- One of two upright plates that join the swivel hub of a lifting arm to its inner link. Inner faces 120 mm apart.
- Datum: swivel axis x = 0, column top z = 0, x along the arm.
- Hub side: two cross webs, 8 mm thick, meet the inner face at z 11–19 and 187–195, from x −60 to 122.
- Arm side: M10 bolts at x 232, z 443, 521 and 562, with play to level the arm; M12 bolts at x 350, z 435 and 565.
- A hoist fills x 27 to 202 above z 245.
- An optional swivel brake needs an M8 thread at x 76, z 44. A cable is tied near x 352, z 315.
- The pair carries 2.4 kN m in its plane above the hub, or 1.2 kN m of twist about x with the outer link swung aside.
- Indoors, some spray. 600 a year.

The plate has to climb from the hub to the arm and step round the hoist on the way. That gives an L-shaped outline, which a laser cuts from 8 mm S355 without tooling; the webs are welded on.

The rear edge of the upright stands at x 213, 11 mm clear of the hoist, and the front at x 370, 20 mm beyond the M12 bolts. The upright is thus 157 mm wide. Through the cable tie's 10 mm hole, half of 2.4 kN m gives about 44 MPa, so 8 mm is ample. Twist puts 1,200 / 0.128 = 9.4 kN up one plate and down the other, about 8 MPa.

The lower corner is rounded with 100 mm and the inner corner with 12 mm. The bolt holes are 11 and 13.5 mm, which leaves the play for levelling. All outer edges are broken by 0.5 mm on both faces.

The model, in build123d:

```python
"""Cheek, lying flat: x runs along the arm, y is the brief's height z, and the thickness runs along z."""

from functools import cache
from build123d import *

CLEAR = {3: 3.4, 4: 4.5, 5: 5.5, 6: 6.6, 8: 9, 10: 11, 12: 13.5, 16: 18}
EDGE_BREAK = 0.5  # on the cut edges of plates that are too large to tumble
HUB_Z = (11, 195)
CHEEK_T = 8
CHEEK_REAR = -58
CHEEK_FRONT = 370
CHEEK_NECK = 213
CHEEK_TOP = 620
CHEEK = [(CHEEK_REAR, HUB_Z[0], 3), (165, HUB_Z[0], 100), (CHEEK_FRONT, 135, 60), (CHEEK_FRONT, CHEEK_TOP, 35),
         (CHEEK_NECK, CHEEK_TOP, 10), (CHEEK_NECK, 238, 12), (65, HUB_Z[1], 60), (CHEEK_REAR, HUB_Z[1], 3)]
BRAKE_HOLE, TIE_HOLE = (76, 44), (352, 315)  # for the optional swivel brake; for a cable tie
LINK_H = 100
LINK_Z = 500
ROOT_X = 232
ROOT_BOLT_Z = (443, 521, 562)
CROSS_BAR, CROSS_X = 30, 350
CROSS_Z = [LINK_Z + s * (LINK_H + CROSS_BAR) / 2 for s in (-1, 1)]
UP = (0, 0, 1)
HIGH = (Align.CENTER, Align.CENTER, Align.MAX)


def facing(point, way):
    """A place on a face whose outward normal is way: holes and screws run against it."""
    return Location(Plane(origin=point, z_dir=way))


def on(points, z, way=UP):
    return [facing((x, y, z), way) for x, y in points]


def outline(corners, plane=Plane.XY):
    """A polygon; a third number rounds that corner."""
    with BuildSketch() as shape:
        Polygon(*[c[:2] for c in corners], align=None)
        for c in corners:
            if len(c) > 2 and c[2]:
                fillet(shape.vertices().sort_by_distance((*c[:2], 0))[0], c[2])
    face = shape.sketch.face()
    return plane * (face if face.normal_at().Z > 0 else -face)


@cache
def bore(d, depth):
    with BuildPart() as hole:
        Cylinder(d / 2, depth, align=HIGH)
    return hole.part


def holes(places, tool):
    """Cuts one hole at each place into the part being built."""
    with Locations(*places):
        add(tool, mode=Mode.SUBTRACT)


def cut_edges(plate):
    """The edges round both faces of a plate that lies flat."""
    faces = plate.faces().sort_by(Axis.Z)
    return [edge for face in (faces[0], faces[-1]) for edge in face.outer_wire().edges()]


ROOT_HOLES = [(ROOT_X, z) for z in ROOT_BOLT_Z]
CROSS_HOLES = [(CROSS_X, z) for z in CROSS_Z]

with BuildPart() as cheek:
    extrude(outline(CHEEK), CHEEK_T)
    chamfer(cut_edges(cheek), EDGE_BREAK)
    holes(on(ROOT_HOLES, CHEEK_T), bore(CLEAR[10], CHEEK_T))
    holes(on(CROSS_HOLES, CHEEK_T), bore(CLEAR[12], CHEEK_T))
    holes(on([BRAKE_HOLE], CHEEK_T), bore(8, CHEEK_T))
    holes(on([TIE_HOLE], CHEEK_T), bore(10, CHEEK_T))

result = cheek.part
```
